The encoder of a servo motor sits under a cast cover, and coolant spray must not get in where that cover meets the motor's flat rear face. Sizes are from the shaft axis.

- The cover's rim is a circle of radius 47.5 joined to an upright block, 43 mm wide, that reaches 64.2 mm up and has 2.5 mm corners. Inside, the cover is hollow to radius 44.5, and in the block 38 mm wide and 57.5 mm up.
- Four lugs, 11 mm wide, take M4 screws at radius 53, at 45° and every 90°. They hold the cover 0.8 mm off the face.
- A raised ring, 87 mm across, stands on the motor's face inside the cover.
- Signal wires run through the hollow block.
- IP67, oil and coolant, up to 90 °C.
- One for each of 20,000 motors a year.

Both faces are flat and the screws close the gap to 0.8 mm, so a flat seal does the job without a groove in either casting. NBR sheet of 1 mm is squeezed by 20% there and stands oil. A steel-rule die cuts the whole outline at once.

Outside, the gasket follows the cover's rim and its four lugs. With rubber under the lugs as well, the screws draw the cover down level instead of tipping the lugs. Their holes are 4.5 mm.

The opening has a radius of 43.8 mm, 0.3 mm outside the raised ring. The ring therefore centres the gasket while the cover is put on, and the rubber can't slip inward. The round land is 3.7 mm wide, and what it has over the cover's 3 mm wall lies inside. Outside, the two are flush. Gasket and cover can each shift 0.25 mm on the screws, so up to 0.5 mm of the wall's outer edge may overhang, and at least 2.5 mm of the round wall stands on rubber.

In the upright block the opening is 36 mm wide and ends 57.5 mm up. That leaves 3.5 mm of rubber at the sides and 6.7 mm at the top. The cover's walls at the sides are only 2.5 mm thick here, so after the same shift at least 2 mm of them stands on rubber.

CAD program (CadQuery, mm):

```python
"""Cover gasket."""

import math
import cadquery as cq

CLEAR = {2: 2.2, 2.5: 2.7, 3: 3.4, 4: 4.5, 5: 5.5, 6: 6.6}  # clearance holes
REGISTER_OUT_D = 87
SIGNAL_SEAT = 64.2
GASKET_T = 1
COVER_R = 47
PEDESTAL_W = 42
PEDESTAL_ROOF = 56.5
LUG_R = 53
LUG_ANGLE = 45
LUG_W = 11


def polar(radius, angle):
    return radius * math.cos(math.radians(angle)), radius * math.sin(math.radians(angle))


def circle_of(radius, count, start=0):
    return [polar(radius, start + k * 360 / count) for k in range(count)]


COVER_SCREWS = circle_of(LUG_R, 4, LUG_ANGLE)


def keyhole(radius, width, top, corner):
    """A circle joined to an upright block, the shape of the cover's rim and of the opening."""
    block = cq.Workplane("XY").box(width, top, GASKET_T, centered=(True, False, False))
    body = cq.Workplane("XY").circle(radius).extrude(GASKET_T).union(block)
    body = body.edges("|Z").edges(">Y").fillet(corner)
    return (
        body.edges("|Z")
        .filter(lambda e: abs(math.hypot(e.Center().x, e.Center().y) - radius) < 0.01 and e.Center().y > 1)
        .fillet(4)
    )


def cover_lugs():
    return (
        cq.Workplane("XY")
        .polarArray(LUG_R - 8, LUG_ANGLE, 360, 4)
        .slot2D(2 * 8 + LUG_W, LUG_W)
        .extrude(GASKET_T)
    )


gasket = (
    keyhole(COVER_R + 0.5, PEDESTAL_W + 1, SIGNAL_SEAT, 2.5)
    .union(cover_lugs())
    .cut(keyhole(REGISTER_OUT_D / 2 + 0.3, PEDESTAL_W - 6, PEDESTAL_ROOF + 1, 2.5))
    .cut(cq.Workplane("XY").pushPoints(COVER_SCREWS).circle(CLEAR[4] / 2).extrude(GASKET_T))
)

result = gasket
```
